This bracket joins a ball nut to the vertical slide of a dispensing robot. From the screw's axis, the slide's flat front face is 25 mm back; the slide is 86 mm wide and 8 mm thick, and its top edge is level with the underside of the nut's flange. Two ribs stand on the face from 25 mm below that edge, 23 to 31 mm to either side of the middle, and a window in the slide begins 32 mm below it. The nut's body is 24 mm across and reaches 30 mm below the flange, which has four holes for M4 on a 32 mm circle, at 45°. A cover passes 36 mm in front of the axis. The slide and its tooling, 9 kg, hang on the bracket. The drive pushes either way with up to 531 N, and a run into the end stop gives 1.6 kN. The screw's bearings are already in line with the guides, so the nut must be able to settle before it is fixed. One per robot, 150 a year.

A nut that is forced off its line would bind, so the bore is 24.4 mm for a 24 mm body. The nut settles in one run of the slide, and its four M4 screws are then tightened into threads 11.5 mm deep.

The bracket is one constant outline, 24 mm long, which ends 1 mm above the ribs and 8 mm above the window. Outline and bore are milled from 6061 bar in one set-up. The body is 34 mm wide, which leaves 4.8 mm beside the bore and 1.8 mm between bore and threads.

Two ears, 10 mm thick, widen the foot to 62 mm. The 1.6 kN blow acts 25 mm from the slide: 40 N m. Four M4 screws in two rows, 5 and 19 mm from the top, take it with about 1 kN on each screw of the row farther from the tipping edge, well below an M4's preload. Two dowel holes of 4.02 mm through the ears bring the bracket back to the same place after service.

The part in CadQuery (millimetres):

```python
"""Z nut bracket, lying on its foot: y runs along the screw's axis and points up on the robot, z points to its front.
The nut's flange sits on the face at y = 0, and the slide's face is at z = -25."""

import cadquery as cq

PITCH = {2.5: 0.45, 3: 0.5, 4: 0.7, 5: 0.8, 6: 1, 8: 1.25}
TAP_DRILL = {2.5: 2.05, 3: 2.5, 4: 3.3, 5: 4.2, 6: 5, 8: 6.8}
CLEARANCE = {2.5: 2.9, 3: 3.4, 4: 4.5, 5: 5.5, 6: 6.6, 8: 9}
FREE = 0.02
LEAD_IN = 0.4
Z_NUT_D = 24
Z_NUT_PCD = 32
NUT_FLOAT = 0.4  # both bearings are dowelled in line with the rails; the nut finds its place in its bracket in one run, and is then screwed tight
Z_GUIDE = dict(width=27, top=13, under=3, length=45.4, pitch=20, depth=3.5)
Z_SCREW_Y = 312
HOOD_STEP_Y = 368
PLATE_T = 10
Z_SEAT_Y = HOOD_STEP_Y - PLATE_T
Z_SEAT_V = Z_SCREW_Y - Z_SEAT_Y
Z_SLIDE_V = Z_SEAT_V + Z_GUIDE["top"]
Z_SLIDE_T = 8
Z_FACE_V = Z_SLIDE_V + Z_SLIDE_T
Z_BRACKET_L, Z_EAR_T = 24, 10
Z_BRACKET_SCREWS = [(x, y) for x in (-26, 26) for y in (-5, -19)]
Z_BRACKET_DOWELS = [(-26, -12), (26, -12)]

half, ear = Z_NUT_D / 2 + 5, Z_FACE_V + Z_EAR_T
right = [(half + 14, Z_FACE_V), (half + 14, ear), (half, ear), (half, half)]
left = [(-x, z) for x, z in reversed(right)]
inner_corners = cq.selectors.BoxSelector((-half - 1, -Z_BRACKET_L, ear - 1), (half + 1, 0, ear + 1))

bracket = (
    cq.Workplane("XZ")
    .polyline(right + left)
    .close()
    .extrude(Z_BRACKET_L)
    .edges("|Y").edges(inner_corners).fillet(3.5)
    .edges("|Y").edges(">Z").fillet(2)
    .edges("|Y").edges("<X or >X").fillet(1)
)

# A bored hole with its lead-in, and the nut's tapped holes on their bolt circle
nut_d = Z_NUT_D + NUT_FLOAT
bracket = (
    bracket.copyWorkplane(cq.Workplane("ZX"))
    .cskHole(nut_d, nut_d + 2 * LEAD_IN, 90)
    .copyWorkplane(cq.Workplane("ZX"))
    .polarArray(Z_NUT_PCD / 2, 45, 360, 4)
    .cboreHole(TAP_DRILL[4], 4, 11.5, 11.5 + 2 * PITCH[4])
)

# Screw and dowel holes through the ears
ears = cq.Workplane("XY", origin=(0, 0, ear))
bracket = (
    bracket.copyWorkplane(ears)
    .pushPoints(Z_BRACKET_SCREWS)
    .hole(CLEARANCE[4], Z_EAR_T)
    .copyWorkplane(ears)
    .pushPoints(Z_BRACKET_DOWELS)
    .hole(4 + FREE, Z_EAR_T)
)

result = bracket
```
